A centrifuge's motor hangs from soft rubber spools; this piece joins the two. Datum: the motor's front face and its shaft, shaft up, in millimetres.

Neighbours
- Motor: can 27.7 across below the face; on the face a boss 10 across and 2 high, and two M2.5 holes at ±8, 3 deep.
- Three spools at radius 25.5, at 90, 210 and 330 degrees. Each has a groove 10 across and 1.52 wide, centred 17.5 below the face. The lips beside it are 12.4 across.
- A fixed cover has its ceiling 5.2 above the face, and bosses 6 across at radius 20.5, midway between the spools. The drive sways 1.5.

Loads
- Motor and rotor, 0.15 kg; 3 N of unbalance at 117 turns a second; 20 N when a user pushes the rotor on.

Quantity
- 20,000 a year.

The grooves ask for a plate 1.52 mm thick, so one strip of galvanised steel, stamped and bent in a progressive die, does the whole job.

The plate lies on the motor's face, with a 10.1 mm hole that centres on the boss and two 2.8 mm screw holes. Three arms, 15 mm wide, bend down beside the can with 1.15 mm to spare and out again to the spools. The cover's bosses fit between them. Each foot ends in a 10 mm eye with 2.5 mm of metal round it.

The 20 N push puts 6.7 N on each arm, 25.5 mm from the shaft's axis. The weakest section runs across the plate's middle, where the holes leave about 14 mm of metal: 6.7 × 25.5 / (14 × 1.52² / 6) = 32 MPa, which is little for steel.

Inside bends have a 1.5 mm radius, about the sheet's thickness, so that they don't crack. The corners between the arms are rounded to 10 mm.

CAD program (FreeCAD, mm):

```python
"""Motor bracket."""

import math

import FreeCAD as App
import Part
from FreeCAD import Vector

WALL = 2.5
BOWL_Z = 56
MOTOR_Z, MOTOR_BOSS_D, MOTOR_SCREWS, MOTOR_CLEAR_D = 64.3, 10, [(-8, 0), (8, 0)], 2.8  # M2.5
SHEET, BEND_R, ARM_W, ARM_R, CROTCH_R, ARMS = 1.52, 1.5, 15, 15, 10, (90, 210, 330)
MOUNT_R = 25.5
EYE_D = 10
DAMPER_L = 14
SQUEEZE = 0.3
MOUNT_Z = BOWL_Z - WALL - DAMPER_L / 2 + SQUEEZE


def bend(centre, radius, start):  # a quarter turn in the XZ plane
    points = []
    for degrees in (start, start + 45, start + 90):
        angle = math.radians(degrees)
        points.append(centre + Vector(math.cos(angle), 0, math.sin(angle)) * radius)
    return Part.Arc(*points).toShape()


def is_upright(edge):
    box = edge.BoundBox
    return box.XLength < 0.01 and box.YLength < 0.01


def make_motor_bracket():  # stands on the motor's face, and hangs by three arms on the dampers
    foot, wide, end = MOUNT_Z - SHEET / 2 - MOTOR_Z, BEND_R + SHEET, MOUNT_R + ARM_W / 2
    eye = Part.makeCylinder(EYE_D / 2, SHEET, Vector(MOUNT_R, 0, foot))

    upper = Vector(ARM_R - BEND_R, 0, -BEND_R)
    lower = Vector(ARM_R + wide, 0, foot + wide)
    plate = Part.makePolygon([
        Vector(upper.x, 0, SHEET),
        Vector(0, 0, SHEET),
        Vector(0, 0, 0),
        Vector(upper.x, 0, 0),
    ])
    tip = Part.makePolygon([
        Vector(lower.x, 0, foot),
        Vector(end, 0, foot),
        Vector(end, 0, foot + SHEET),
        Vector(lower.x, 0, foot + SHEET),
    ])
    profile = Part.Wire(
        plate.Edges
        + [
            bend(upper, BEND_R, 0),
            Part.makeLine(Vector(ARM_R, 0, upper.z), Vector(ARM_R, 0, lower.z)),
            bend(lower, wide, 180),
        ]
        + tip.Edges
        + [
            bend(lower, BEND_R, 180),
            Part.makeLine(Vector(ARM_R + SHEET, 0, lower.z), Vector(ARM_R + SHEET, 0, upper.z)),
            bend(upper, wide, 0),
        ]
    )
    profile.translate(Vector(0, -ARM_W / 2, 0))
    arm = Part.Face(profile).extrude(Vector(0, ARM_W, 0))
    corners = [e for e in arm.Edges if is_upright(e) and e.CenterOfMass.x > end - 0.01]
    arm = arm.makeFillet(ARM_W / 2 - 0.1, corners).cut(eye)

    arms = [arm.rotated(Vector(0, 0, 0), Vector(0, 0, 1), angle) for angle in ARMS]
    bracket = arms[0].multiFuse(arms[1:]).removeSplitter()
    crotches = [e for e in bracket.Edges if is_upright(e) and e.CenterOfMass.Length < ARM_R]
    bracket = bracket.makeFillet(CROTCH_R, crotches)

    holes = [Part.makeCylinder(MOTOR_BOSS_D / 2 + 0.05, SHEET)]
    for x, y in MOTOR_SCREWS:
        holes.append(Part.makeCylinder(MOTOR_CLEAR_D / 2, SHEET, Vector(x, y, 0)))
    return bracket.cut(holes)


result = make_motor_bracket()
Part.show(result)
```
